The foot joins a robot arm to its stand and takes in the arm's main cable. Datum: arm axis, top of the stand. 150 a year, indoors.

- Stand: a 220 mm square plate with M12 threads at x and y ±83, and two 10 mm pins, 15 mm proud: a round one at (-80, -60) and a diamond one at (80, 60).
- Above, at z 100: a reducer's output with a 50 mm pilot, nine M10 screws from above on a 104 mm circle, reaching 18 mm in, and an 8 mm diamond pin between two of them, at (-17.8, 48.9).
- Cable socket: faces +x at z 44, on a plate 74 x 50 mm with M4 screws at 60 x 36 mm. Its nut measures 33 mm across corners. The plate's seat stays within 110 mm of the axis.
- Wires go on up the axis.
- Loads: 1,360 N m of tilt at rest and 2,150 N m at the shoulder drive's peak, 2,150 N m peak about the axis, 1.2 kN of weight.

A square flange, a round barrel and a box for the socket have to become one stiff piece. At 150 a year that is a sand casting in A356 with one core, and 1.2° of draft outside. With sharp inward corners between barrel, box and flange the casting can tear there as it cools. So barrel and box rise from the flange with a radius of 3 mm, and one of 6 mm joins them up the box's sides. The box is as high as the barrel and the flange runs out to the box's face, which leaves no corner over the roof or beside the front.

The barrel is 182 mm across at the top with a wall of at least 7 mm; the peak tilt of 2,150 N m stresses it to about 13 MPa. The roof is 19 mm thick, so the M10 screws get their full 18 mm of thread. The hardest-pulled takes 2 x 2,150 / (9 x 0.052) = 9.2 kN.

The flange is 26 mm thick, spot-faced to 24.5 mm under the M12 heads. The pin holes are blind, 16 mm deep. The sole is relieved along the middle of each side.

Box and flange end in one milled face at x 102. Its 34 mm window lets the socket's nut through, and the wires leave by the 50 mm bore that also centres the reducer.

CAD program (build123d, mm):

```python
"""Arm foot."""

import math
from types import SimpleNamespace as Sizes
from typing import NamedTuple
from build123d import *

X = Vector(1, 0, 0)
Z = Vector(0, 0, 1)
UP = (Align.CENTER, Align.CENTER, Align.MIN)
PITCH = {2.5: 0.45, 3: 0.5, 4: 0.7, 5: 0.8, 6: 1, 8: 1.25, 10: 1.5, 12: 1.75, 16: 2, 9.73: 0.907, 17: 1, 25: 1.5, 28: 1}  # 9.73 is G1/8; the last three are fine threads
CLEAR = {2.5: 2.9, 3: 3.4, 4: 4.5, 5: 5.5, 6: 6.6, 8: 9, 10: 11, 12: 13.5, 16: 17.5}
SLIDING = 0.02


class Holes(NamedTuple):
    """Like holes: (mouth, way in) of each, diameter, depth, tapped depth, countersink, and whether they are reamed."""
    places: list
    d: float
    depth: float
    thread: float = 0
    sink: float = 0
    reamed: bool = False


class Bearing(NamedTuple):
    number: str
    bore: float
    d: float
    w: float


def circle(r, count, z=0.0, start=0.0):
    return [Vector(r, 0, z).rotate(Axis.Z, start + k * 360 / count) for k in range(count)]


def corners(dx, dy, z=0.0, x=0.0, y=0.0):
    return [Vector(x + i * dx / 2, y + k * dy / 2, z) for i in (-1, 1) for k in (-1, 1)]


def along(points, way=-Z):
    return [(Vector(p), way) for p in points]


def dowel_holes(places, pin, play, depth=0.0):
    """Reamed for a pin (diameter, length), half of which they take unless a depth is given."""
    return Holes(places, pin[0] + play, depth or pin[1] / 2 + 1, reamed=True)


def frame(origin, z=Z, x=None):
    return Plane(origin=origin, z_dir=z, x_dir=x).location


def spot(place, x=0.0, y=0.0, z=0.0):
    return (place * Pos(x, y, z)).position


def axis_of(place):
    return Plane(place).z_dir


MOUNT_DOWEL = (10, 30)
B6709 = Bearing("6709", 45, 55, 6)
B6706 = Bearing("6706", 30, 37, 4)
B6703 = Bearing("6703", 17, 23, 4)
ARM = Sizes(name="Arm", spigot=50, tube=32, tube_bore=24, tube_thread=28, guide=B6706, input=54, bore=33, bearing=B6709, shield_hub=62, hub=44, flats=41, nose=10, collar=4,
            floor=11, brake=94, brake_t=20, brake_m=4, brake_r=42, brake_l=25, ring=56, reader=(10, 20), stand=35, stand_r=51.5, board=112, board_t=2, board_hole=34, board_l=45,
            lead=5, lead_slot=10, lead_r=46, plug_r=48, wire=6, signal=4, lanes=(5.5, -1, -6.5), plug_h=8,
            inner=((35, 7.5), (35, -7.5), (-12, -25)), outer=((35, 7.5), (35, -7.5), (14, -25)), outlet=((-33, -1), (-31, -13), (-12, -25)))
WRIST = Sizes(name="Wrist", spigot=30, tube=20, tube_bore=14, tube_thread=17, guide=B6703, input=36, bore=21, bearing=B6706, shield_hub=41, hub=29, flats=27, nose=8, collar=2,
              floor=9, brake=52, brake_t=15, brake_m=3, brake_r=22.5, brake_l=20, ring=36, reader=(8, 18), stand=30, stand_r=29.5, board=84, board_t=1.6, board_hole=20, board_l=8,
              lead=2.2, lead_slot=5, lead_r=33, plug_r=36, wire=3.4, signal=3.4, lanes=(3.6, 0, -3.6), plug_h=16,
              inner=((-20, -6.5), (-20, -11.5), (-6, -17)), outer=((21, 2.5), (21, -2.5), (6, -17)))
LARGE = Sizes(name="Large", end=ARM, r0=93, r1=99, wall=6.5, slant=10, cap=50, cap_edge=6, cap_corner=1.5, cap_m=4, cap_r=91, cap_l=16, cap_seat=4, boss=16, fins=9, fin_pitch=7.5, fin_depth=2.5,
              flange=178, flange_z=9, seat=21, ring=16, body=158, long=90, carrier=130, case_m=5, case_r=84.2, case_n=24, case_l=25,
              out_m=10, out_r=52, out_n=9, out_seat=72, out_l=90, out_wall=20, dowel=(8, 20), shell=139, shell_flange=6, shell_m=5, shell_r=74.3, shell_n=6, shell_l=16,
              stator=132, stack=40, air=98, rotor=82, winding=6.5, annulus=84, brake="Arm", ratio=201, rated=1400, peak=2150)
MEDIUM = Sizes(name="Medium", end=ARM, r0=77, r1=81, wall=6, slant=10, cap=42, cap_edge=6, cap_corner=1.5, cap_m=4, cap_r=73.5, cap_l=16, cap_seat=4, boss=15, fins=9, fin_pitch=7.5, fin_depth=2,
               flange=146, flange_z=8, seat=18, ring=13, body=130, long=66, carrier=104, case_m=4, case_r=69, case_n=24, case_l=20,
               out_m=8, out_r=41, out_n=9, out_seat=51, out_l=65, out_wall=16, dowel=(6, 16), shell=113, shell_flange=6, shell_m=4, shell_r=60.7, shell_n=6, shell_l=16,
               stator=105, stack=35, air=79, rotor=65, winding=6, annulus=69, brake="Elbow", ratio=161, rated=640, peak=1200)
SMALL = Sizes(name="Small", end=WRIST, r0=52, r1=54, wall=4.5, slant=5, cap=22, cap_edge=9, cap_corner=0.75, cap_m=3, cap_r=48.5, cap_l=12, cap_seat=3.5, boss=10, fins=0, fin_pitch=0, fin_depth=0,
              flange=96, flange_z=6, seat=13, ring=10, body=78, long=36, carrier=62, case_m=4, case_r=43.5, case_n=8, case_l=16,
              out_m=5, out_r=24.5, out_n=6, out_seat=20, out_l=30, out_wall=14, dowel=(4, 10), shell=65, shell_flange=4, shell_m=3, shell_r=35.7, shell_n=4, shell_l=12,
              stator=60, stack=20, air=42, rotor=34, winding=4.5, annulus=46.5, brake="Wrist", ratio=119, rated=90, peak=230)
GASKET = 1
RECESS = 3
STATOR_RIM = 2
SEAL_W = 4
MOTOR_RING = Sizes(t=7, hub=4, screw_z=2.3, screw=(3, 4))
for size in (LARGE, MEDIUM, SMALL):  # heights above the reducer's output face
    size.shield_z = size.long - RECESS + 0.5
    size.bearing_z = size.long + 2 - size.end.bearing.w
    size.seal_z = size.bearing_z - 1 - SEAL_W
    size.input_z = size.seal_z - 1.5
    size.rotor_z = size.long + 2.5 + size.end.collar
    size.stator_z = size.rotor_z + 2
    size.floor_z = size.stator_z + size.stack + size.winding + 2
    size.lead_z = size.stator_z + size.stack + size.winding
    size.root_r = (size.stator - size.end.lead) / 2 - STATOR_RIM - 1.5  # the leads leave the end winding's face, inside its rim
    size.back_z = size.floor_z + size.end.floor
    size.motor_ring_z = size.back_z + size.end.brake_t + 1.5
    size.shaft_z = size.motor_ring_z + MOTOR_RING.t
    size.guide_z = size.shaft_z - size.end.guide.w
    size.output_ring_z = size.shaft_z + 1
    size.board_z = size.back_z + size.end.stand
    size.tube_z = size.board_z + 2
    size.cap_thread = size.cap_l - size.cap_seat - GASKET + 2
DRAFT = 1.2
ARM_FOOT = Sizes(side=200, corner=14, root=3, t=26, seat=24.5, spot_face=22, r=91, wall=7, height=100, pitch=166, dowel=(80, 60), pad=102, pad_w=80, relief=(110, 7, 4), window=34, window_z=44, plate=(74, 50, 4), screws=(60, 36))


def turned(points, mode=Mode.ADD):
    """Revolves the outline (radius, z) about z."""
    with BuildSketch(Plane.XZ) as section:
        Polygon(*points, align=None)
    revolve(section.sketch, Axis.Z, mode=mode)


def block(x0, x1, y0, y1, z0, z1, mode=Mode.ADD):
    with Locations(((x0 + x1) / 2, (y0 + y1) / 2, z0)):
        Box(x1 - x0, y1 - y0, z1 - z0, align=UP, mode=mode)


def core_drill(d):
    return round((d - PITCH[d]) * 10 + 0.01) / 10


def hole_shape(h, clear):
    r, core = h.d / 2, core_drill(h.d) / 2 if h.thread else 0
    mouth = [(0, 1), (h.sink / 2 + 1, 1), (r, r - h.sink / 2)] if h.sink else [(0, clear), (r, clear)]
    floor = [(r, -h.thread), (core, -h.thread), (core, -h.depth)] if 0 < h.thread < h.depth else [(r, -h.depth)]
    with BuildPart() as hole:
        turned([*mouth, *floor, (0, -h.depth - 0.3 * h.d * h.reamed)])
    return hole.part


def drill(*sets, clear=0.0):
    """Drills, taps and countersinks; clear starts the cut above a mouth that is slanted or round."""
    for h in sets:
        hole = hole_shape(h, clear)
        with Locations(*[frame(p, -way) for p, way in h.places]):
            add(hole, mode=Mode.SUBTRACT)


def output_face_holes(s, place):
    """Threads for the bolts of a reducer's output, in a wall whose outward normal is z of place."""
    return Holes([(spot(place, *p), -axis_of(place)) for p in circle(s.out_r, s.out_n)], s.out_m, s.out_wall, s.out_wall)


def output_dowel_hole(s, place, play=SLIDING, into=-1):
    """Midway between two of those bolts."""
    return dowel_holes([(spot(place * Rot(0, 0, 180 / s.out_n), s.out_r), axis_of(place) * into)], s.dowel, play)


ON_ARM_FOOT, ARM_FOOT_DOWELS = Pos(0, 0, ARM_FOOT.height) * Rot(0, 0, 90), [Vector(ARM_FOOT.dowel) * k for k in (-1, 1)]
ARM_FOOT_HOLES = {
    "output": output_face_holes(LARGE, ON_ARM_FOOT),
    "output dowel": output_dowel_hole(LARGE, ON_ARM_FOOT),
    "dowels": dowel_holes(along(ARM_FOOT_DOWELS, Z), MOUNT_DOWEL, SLIDING),
    "bolts": Holes(along(corners(ARM_FOOT.pitch, ARM_FOOT.pitch, ARM_FOOT.seat)), CLEAR[12], ARM_FOOT.seat),
    "plate": Holes(along([(ARM_FOOT.pad, p.X, p.Y) for p in corners(*ARM_FOOT.screws, y=ARM_FOOT.window_z)], -X), 4, 9.5, 7)}


def arm_foot_outside(stock=0.0):
    f, lean = ARM_FOOT, math.tan(math.radians(DRAFT))
    with BuildPart() as foot:
        turned([(0, -stock), (f.r + lean * (f.height + stock), -stock), (f.r - lean * stock, f.height + stock), (0, f.height + stock)])
        with BuildSketch(Plane.XY.offset(-stock)):  # the connector box, as high as the barrel
            with Locations((f.pad / 2, 0)):
                RectangleRounded(f.pad + 8 + 2 * lean * stock, f.pad_w + 4 + 2 * lean * stock, 6 + lean * stock)
        extrude(amount=f.height + 2 * stock, taper=DRAFT)
        fillet(foot.edges().filter_by(lambda e: 0 < e.center().X < f.r and f.t < e.center().Z < f.height - f.t), 2 * f.root)  # up the box's sides, where it leaves the barrel
        with BuildSketch(Plane.XY.offset(-stock)):  # the flange runs out past the box, and is milled flush with it
            with Locations(((f.pad + 8 - f.side / 2) / 2, 0)):
                Rectangle(f.side / 2 + f.pad + 8 + 2 * lean * stock, f.side + 2 * lean * stock)
            chamfer(vertices(), f.corner)
        extrude(amount=f.t + stock, taper=DRAFT)
        flange_top = foot.faces().filter_by(lambda face: abs(face.center().Z - f.t) < 1)[0]
        fillet(flange_top.inner_wires()[0].edges(), f.root)  # a sharp corner here can tear as the casting cools
    return foot.part


def arm_foot_room(below=0.0):
    r, roof = ARM_FOOT.r - ARM_FOOT.wall, ARM_FOOT.height - LARGE.out_wall + 1
    with BuildPart() as room:
        turned([(0, -below), (r + 2 + below * 2.5 / roof, -below), (r - 0.5, roof), (0, roof)])
        fillet(room.edges().sort_by(Axis.Z)[-1], 5)
    return room.part


f, outside, room = ARM_FOOT, arm_foot_outside(), arm_foot_room()
with BuildPart() as foot:
    add(outside)
    add(room, mode=Mode.SUBTRACT)
    block(f.pad, f.side, -f.side, f.side, 0, f.height, Mode.SUBTRACT)
    with BuildSketch():  # the sole is relieved between its corners
        with PolarLocations(f.side / 2 - f.relief[1] + 10, 4):
            SlotOverall(f.relief[0], 20, rotation=90)
    extrude(amount=f.relief[2], mode=Mode.SUBTRACT)
    turned([(0, 0), (ARM.spigot / 2, 0), (ARM.spigot / 2, f.height - 0.5), (ARM.spigot / 2 + 0.5, f.height), (0, f.height)], Mode.SUBTRACT)
    drill(Holes([(Vector(f.pad, 0, f.window_z), -X)], f.window, 24), Holes(along(corners(f.pitch, f.pitch, f.t)), f.spot_face, f.t - f.seat), *ARM_FOOT_HOLES.values())

result = foot.part
```
